- This piston opens and shuts a small glue valve, driven by dry shop air at 4 bar, 6 bar at most.
- Datum: the piston's underside, where the shoulder of a 4 mm rod bears. The rod has an M3 stud 7 mm long.
- Cylinder bore: 18 mm. Seal: one O-ring, 15 x 1.5 mm.
- A return spring, 14 mm outside and 10.8 mm inside, sits above. Shut, it is 19 mm long and its upper seat is 27 mm above the datum. It presses with 42 N shut and 54 N open.
- A fixed stop with a 4.8 mm flat end stands 20 mm above the datum, on the axis. The piston must meet it after 2 mm of lift.
- Air lifts with up to 145 N. Closing air and spring push the rod with up to 195 N.
- Needed: 300 a year.

The piston has to seal, carry the spring and meet the stop, all on one axis, so I turn it from brass C360. Brass cuts cleanly and slides well if it touches the bore.

The head is 17.8 mm across, 0.2 mm under the bore, and 8 mm high, which puts the spring at its 19 mm length. The O-ring groove is 2 mm wide and 15.4 mm across at mid-height. It leaves 1.3 mm for the 1.5 mm cord, a squeeze of 13%.

A boss 10 mm across and 10 mm high centres the spring with 0.8 mm of play. Its top is 18 mm above the datum, so it meets the stop after 2 mm.

The M3 thread is 8 mm deep, so the rod's shoulder seats before its stud bottoms. That shoulder carries the closing force: 195 N on 5.5 mm² is 35 MPa.

The model, in CadQuery:

```python
"""Valve piston."""

import cadquery as cq

PITCH = {3: 0.5, 4: 0.7, 5: 0.8, 6: 1, 8: 1.25}
LEAD_IN = 0.3
PISTON_D = 17.8
PISTON_H = 8
PISTON_GROOVE_D = 15.4
PISTON_GROOVE_W = 2
PISTON_BOSS = (10, 10)
ROD_STUD = 7


def turned(profile):
    """A body of revolution about z from (radius, z) corners."""
    return cq.Workplane("XZ").polyline(profile).close().revolve(360, (0, 0, 0), (0, 1, 0))


def thread_hole(body, d, reach):
    """A tapped hole in from the current workplane, for a screw that reaches so far."""
    depth = reach + 2 * PITCH[d]
    return body.cboreHole(d - PITCH[d], d, depth, depth + 2 * PITCH[d])


r, low, high = PISTON_D / 2, (PISTON_H - PISTON_GROOVE_W) / 2, (PISTON_H + PISTON_GROOVE_W) / 2
boss, top = PISTON_BOSS[0] / 2, PISTON_H + PISTON_BOSS[1]
piston = turned([(0, 0), (r - LEAD_IN, 0), (r, LEAD_IN), (r, low), (PISTON_GROOVE_D / 2, low), (PISTON_GROOVE_D / 2, high), (r, high),
                 (r, PISTON_H), (boss, PISTON_H), (boss, top - LEAD_IN), (boss - LEAD_IN, top), (0, top)])

result = thread_hole(piston.faces("<Z").workplane(origin=(0, 0, 0)), 3, ROD_STUD)
```
